The wheel of a wheelchair power assist throws water and grit up into the arm, where the electronics sit in a splash-proof box of their own. Design the wall between them.

Datum: the wheel's axle, x forward, z up the arm, y across from the middle, in mm. The arm leans back 33°, so water runs to the rear.

- The tyre's radius is 127.
- Side plates have their inner faces at y ±54, with holes for M3 screws at x -41, z 137.
- The rear cover's lip, y ±40.85, lies over the guard from x -70 to -60, at radius 136.5, and the joint must be tight. The cover has two 5 mm drains there at y ±25, and no screws of its own at this end: the guard holds it.
- The front cover's inner face is at x 58.
- Leads rise on both sides between x -17 and 6, outside y ±41.
- Two spring cups, 9.6 wide at y ±36, reach down to z 122.5 from x 41 forward.

Water that still gets in above the guard must leave again. Quantity: 200 a year.

The guard is an arch about the axle, 134 inside and 2.5 thick. That leaves 7 mm over the tyre for grit, and its outside lands on the rear cover's lip at 136.5, where it is bonded. It spans y ±53.8, which clears each side plate by 0.2.

It carries only splash, its own weight and the rear cover's lower end. At 200 a year it is printed in PA12, which also gives the bosses and cut-outs without tools.

Two bosses of 14, each 9 long, stand on the arch's back at x -41, z 137. They reach the plates at y ±54 without play, so a print that comes out wide is rubbed down on their faces until it slides in. They take heat-set M3 inserts in 4 mm holes. They stay outside the arch's inner radius, so nothing reaches toward the wheel.

Notches from x -18 to 7, outside y ±40, pass the leads. Two more, 10.4 wide and open to the front, clear the spring cups. The notches, a 3 mm gap before the front cover and the rear corners outside the lip stay open; splash that comes up there is left to the electronics' box and the drains. Since the arm leans back, the lowest inside corner is at the rear. Two 5 mm drains at y ±25 open there, through the bonded lap. The guard has only their front part, as bites in its rear edge; the rear cover has the rest.

The part in build123d (millimetres):

```python
"""Wheel guard."""

import functools
import math
from build123d import *

PIVOT = (-57.5, 300)
WALL = 2.5
ARM_HALF = 62
FRONT_X, CREASE_X, FRONT_HALF = 60.5, 42.5, 44  # front face, and the facets beside it
FACET_R = (8, 7)
TIP_R = 45
HEAD_R, BROW_R, BROW_ANGLE = 42.5, 56, 112  # the head's two arcs meet at this angle
TOP_Z, TOP_REAR_X, TOP_FRONT_X, TOP_EDGE_Z = 294.5, 6, 44, 282.5  # the battery's crown
CHEEK_Z = 97  # the cheeks are open below this
NECK = [(-104, 290), (-113, 291)]
BELLY = [(-131, 244, 25), (-77.5, 156, 60), (-77, 117, 15), (-88, 103, 3), (-68, 73, 80)]  # x, z, radius
CREASE = [(-44.5, -20), (-57.5, 168), (-137, 308.5)]  # the rear bevel starts here
CREASE_R, BEVEL_SLOPE = 60, 0.32
ARCH_R = 134  # wheel guard, inside
PLATE_Y = 54
REAR_SCREWS = [(-83, 232), (-41, 137)]
CABLE_X = 3
CABLE_WAY = 6
Y = Vector(0, 1, 0)
Z = Vector(0, 0, 1)
LOW = (Align.CENTER, Align.CENTER, Align.MIN)


def polar(radius, angle, centre=(0, 0)):
    return (centre[0] + radius * math.cos(math.radians(angle)), centre[1] + radius * math.sin(math.radians(angle)))


def at(origin, way, across=None):
    """The place whose z points along way."""
    return Plane(origin, x_dir=across, z_dir=way).location


def side_plane(y):
    """For sketches in (x, z); it looks toward -y."""
    return Plane.XZ.offset(-y)


def outline(*corners):
    """A face through corners (x, y) or (x, y, radius)."""
    with BuildSketch() as face:
        with BuildLine():
            Polyline(*[c[:2] for c in corners], close=True)
        make_face()
        for corner in corners:
            if len(corner) > 2:
                fillet(face.vertices().sort_by_distance((*corner[:2], 0))[0], corner[2])
    flat = face.sketch.face()
    return flat if flat.normal_at().Z > 0 else -flat


def slab(face, y0, y1, mode=Mode.ADD):
    """Extrudes a face in (x, z) from y0 to y1."""
    return extrude(side_plane(y0) * face, amount=abs(y1 - y0), dir=Y * (y1 - y0), mode=mode)


def layer(face, z0, z1, mode=Mode.ADD):
    """Extrudes a face in (x, y) from z0 to z1."""
    return extrude(Plane.XY.offset(z0) * face, amount=abs(z1 - z0), dir=Z * (z1 - z0), mode=mode)


def block(xs, ys, zs, mode=Mode.ADD):
    with Locations((sum(xs) / 2, sum(ys) / 2, sum(zs) / 2)):
        Box(*(abs(b - a) for a, b in (xs, ys, zs)), mode=mode)


def post(origin, way, d, length, mode=Mode.ADD):
    with Locations(at(origin, way)):
        Cylinder(d / 2, length, align=LOW, mode=mode)


BROW_AT = polar(HEAD_R - BROW_R, BROW_ANGLE, PIVOT)
INSERT_D, INSERT_L = 4, 4  # M3 heat-set insert
EJECT_AT = (46, 36)
DRAIN_AT, DRAIN_D = (-67, 25), 5  # x, y: the arm's lowest inside corner


@functools.cache
def arm_side():
    """The arm seen from the side."""
    with BuildSketch() as side:
        Circle(TIP_R)
        add(outline((TIP_R, 0), (FRONT_X, CHEEK_Z), (FRONT_X, TOP_EDGE_Z, 3), (TOP_FRONT_X, TOP_Z, 4), (TOP_REAR_X, TOP_Z), PIVOT, *NECK, *BELLY, (-TIP_R, 0)))
        with BuildLine():
            CenterArc(BROW_AT, BROW_R, 20, BROW_ANGLE - 20)
            CenterArc(PIVOT, HEAD_R, BROW_ANGLE, 170 - BROW_ANGLE)
            Polyline(polar(HEAD_R, 170, PIVOT), NECK[0], (TOP_REAR_X, NECK[0][1]), (TOP_REAR_X, TOP_Z), polar(BROW_R, 20, BROW_AT))
        make_face()
    return side.sketch.face()


@functools.cache
def arm_inside(depth):
    with BuildSketch() as inside:
        add(arm_side())
        offset(amount=-depth)
    return inside.sketch.face()


def arm_section(depth=0, proud=0):
    """The arm seen along its length, depth under the skin."""
    knee = depth * math.tan(math.radians(22.5))
    half = [(-150, ARM_HALF - depth), (CREASE_X - knee, ARM_HALF - depth, FACET_R[0] - depth), (FRONT_X + proud - depth, FRONT_HALF - knee, FACET_R[1] - depth)]
    return outline(*half, *[(x, -y, *r) for x, y, *r in reversed(half)])


@functools.cache
def bevel(depth):
    """What the rear bevel takes off the +y side."""
    with BuildPart() as wedge:
        with BuildLine(side_plane(ARM_HALF - depth)) as path:
            FilletPolyline(*CREASE, radius=CREASE_R)
        run = Vector(CREASE[1][0] - CREASE[0][0], 0, CREASE[1][1] - CREASE[0][1])
        start = Plane((CREASE[0][0], ARM_HALF - depth, CREASE[0][1]), x_dir=Y, z_dir=run)
        sweep(start * outline((5 * BEVEL_SLOPE, -5), (-50 * BEVEL_SLOPE, 50), (5, 50), (5, -5)), path.wire())
    return wedge.part


@functools.cache
def skin(depth=0):
    """The arm's outer body; with depth, the room inside it, which is open at the cheeks."""
    with BuildSketch() as side:
        add(arm_inside(depth) if depth else arm_side())
        if depth:
            add(outline((-100, -60), (70, -60), (70, CHEEK_Z), (0, CHEEK_Z), (-100, BELLY[3][1] + 2)))
    with BuildPart() as body:
        slab(side.sketch, depth - ARM_HALF, ARM_HALF - depth)
        if not depth:
            faces = body.faces().filter_by(Axis.Y)
            fillet([e for f in faces for e in f.edges() if e.center().Z > TOP_Z + 1], 2)
        layer(arm_section(depth), -70, 350, Mode.INTERSECT)
        add([bevel(depth), bevel(depth).mirror(Plane.XZ)], mode=Mode.SUBTRACT)
    return body.part


def insert_bosses(places, y0, d=9):
    """Bosses that reach the side plates on both sides, each with the seat of a heat-set insert."""
    for x, z in places:
        for s in (-1, 1):
            post((x, s * y0, z), Y * s, d, PLATE_Y - y0)
            post((x, s * PLATE_Y, z), Y * -s, INSERT_D, INSERT_L + 1.5, Mode.SUBTRACT)


GUARD_LAP = (-70, -60)  # the wheel guard is bonded under the rear cover's lip here


def drains():
    x, y = DRAIN_AT
    for s in (-1, 1):
        post((x - 7, s * y, 108), (0.5, 0, 1), DRAIN_D, 20, Mode.SUBTRACT)


def guard_section():
    with BuildSketch() as section:
        Circle(ARCH_R + WALL)
        add(outline((GUARD_LAP[0], 90), (FRONT_X - WALL - 3, 90), (FRONT_X - WALL - 3, 200), (GUARD_LAP[0], 200)), mode=Mode.INTERSECT)
    return section.sketch


with BuildPart() as guard:
    slab(guard_section(), 0.2 - PLATE_Y, PLATE_Y - 0.2)
    add(skin(WALL + 0.3), mode=Mode.INTERSECT)
    insert_bosses(REAR_SCREWS[1:], 45, 14)
    post((0, -70, 0), Y, 2 * ARCH_R, 140, Mode.SUBTRACT)
    for s in (-1, 1):
        block((-18, CABLE_X + CABLE_WAY / 2 + 1), (s * 40, s * 70), (120, 150), Mode.SUBTRACT)  # the motor's and the brake's leads pass here
        block((EJECT_AT[0] - 6.5, 70), (s * (EJECT_AT[1] - 5.2), s * (EJECT_AT[1] + 5.2)), (110, 140), Mode.SUBTRACT)  # for the ejectors' cups
    drains()

result = guard.part
```
